- Closes either side of a robot's forearm; one design must fit both sides.
- Seat: a flat face 96 mm wide with round ends of radius 48 mm, whose centres are 288 mm apart. Datum: its middle, u toward the wrist.
- M4 threads, 8 mm deep: u ±186 on the centre line; u −98, 0 and +98 at 42 mm to each side.
- Under one side, a belt drive stands 20.5 mm above the face, with an 85 mm round cap at u +144. The cap is notched for a screw at the end, 16 mm wide and in to 36 mm from the cap's centre.
- Under the other side, at u +144, a cable case stands 20.5 mm high. It reaches 35.5 mm from its centre toward the wrist, and 43 mm at two ears, one to each side of the long axis.
- Knocks from fixtures, and welding spatter.
- 600 a year.

Knocks and spatter rule out thin plastic, and 600 a year suits a simple sand casting in A356, faced and drilled. Everything is symmetrical about the long axis, so one pattern fits both sides.

The cover is 26 mm high with a 4 mm roof. That leaves 22 mm inside, 1.5 mm over both the cable case and the belt drive. At the wrist end the room widens to a radius of 44 mm, which clears the cap and the ears and still leaves a 4 mm wall. Elsewhere it is 73 mm wide, and the 11.5 mm side walls carry the screws without separate bosses. Only the end screw in the wide room needs one.

Counterbores 12 mm deep sink the heads and let M4 × 20 screws reach 6 mm into the forearm. The walls have draft inside and out, and the outer rim is rounded 13 mm so that fixtures glance off.

The model, in FreeCAD:

```python
"""Forearm cover."""

import math

import FreeCAD as App
import Part
from FreeCAD import Vector

FOREARM_LENGTH = 645  # elbow axis to the wrist centre, along the forearm
DRAFT = 1.2  # degrees on cast walls
CLEARANCE = 4.5  # M4


def narrowed(radius, height, draft):
    return radius - height * math.tan(math.radians(draft))


def round_top(body, level, radius):
    return body.makeFillet(radius, [e for e in body.Edges if abs(e.CenterOfMass.z - level) < 0.01])


def drafted(u0, u1, radius, start, end, widest, edge=0, draft=DRAFT):
    """A cast stadium: the outline holds at the level `widest` and narrows away from it; edge rounds the rim at end."""
    low = narrowed(radius, abs(start - widest), draft)
    high = narrowed(radius, abs(end - widest), draft)
    section = Part.Face(Part.makePolygon([
        Vector(u0, -low, start),
        Vector(u0, low, start),
        Vector(u0, high, end),
        Vector(u0, -high, end),
        Vector(u0, -low, start),
    ]))
    middle = section.extrude(Vector(u1 - u0, 0, 0))
    ends = []
    for u, angle in ((u0, 90), (u1, -90)):
        half = Part.makeCone(low, high, end - start, Vector(u, 0, start), Vector(0, 0, 1), 180)
        half.rotate(Vector(u, 0, start), Vector(0, 0, 1), angle)
        ends.append(half)
    body = middle.multiFuse(ends).removeSplitter()
    return round_top(body, end, edge) if edge else body


FORE_R = 48
FORE_BOX_X = FOREARM_LENGTH - 288
COVER_HEIGHT, COVER_WALL, COVER_ROOM, COVER_SCREW_R = 26, 4, 36.5, 42
COVER_END_ROOM = 44  # radius, round the cap and the cable case
COVER_HALF = (FOREARM_LENGTH - FORE_BOX_X) / 2
COVER_SPOTS = [(-COVER_HALF - COVER_SCREW_R, 0), (COVER_HALF + COVER_SCREW_R, 0), *[(x, side * COVER_SCREW_R) for x in (-98, 0, 98) for side in (-1, 1)]]
COVER_SINK = (7.5, 12)  # counterbore: diameter, depth


def forearm_cover_outside():
    return drafted(-COVER_HALF, COVER_HALF, FORE_R, 0, COVER_HEIGHT, -2, edge=13)


def forearm_cover_room():
    roof, boss = COVER_HEIGHT - COVER_WALL, COVER_SCREW_R - COVER_ROOM
    centre = Vector(COVER_HALF, 0, -2)
    end_room = Part.makeCone(COVER_END_ROOM, narrowed(COVER_END_ROOM, roof + 2, 1.5), roof + 2, centre)
    end_room = round_top(end_room, roof, 10)
    end_room.rotate(centre, Vector(0, 0, 1), 180)  # the seam lies inside the long room
    end_room = end_room.cut(drafted(COVER_HALF + COVER_SCREW_R, COVER_HALF + FORE_R, boss, -2, roof, roof))
    long_room = drafted(-COVER_HALF, COVER_HALF - 10, COVER_ROOM, -2, roof, -2, edge=6, draft=1.5)
    return end_room.fuse(long_room).removeSplitter()


cover = forearm_cover_outside().cut(forearm_cover_room())

sink_d, sink_depth = COVER_SINK
for x, y in COVER_SPOTS:
    cover = cover.cut(Part.makeCylinder(CLEARANCE / 2, COVER_HEIGHT + 2, Vector(x, y, -1)))
    cover = cover.cut(Part.makeCylinder(sink_d / 2, sink_depth + 1, Vector(x, y, COVER_HEIGHT - sink_depth)))

result = cover.removeSplitter()
Part.show(result)
```
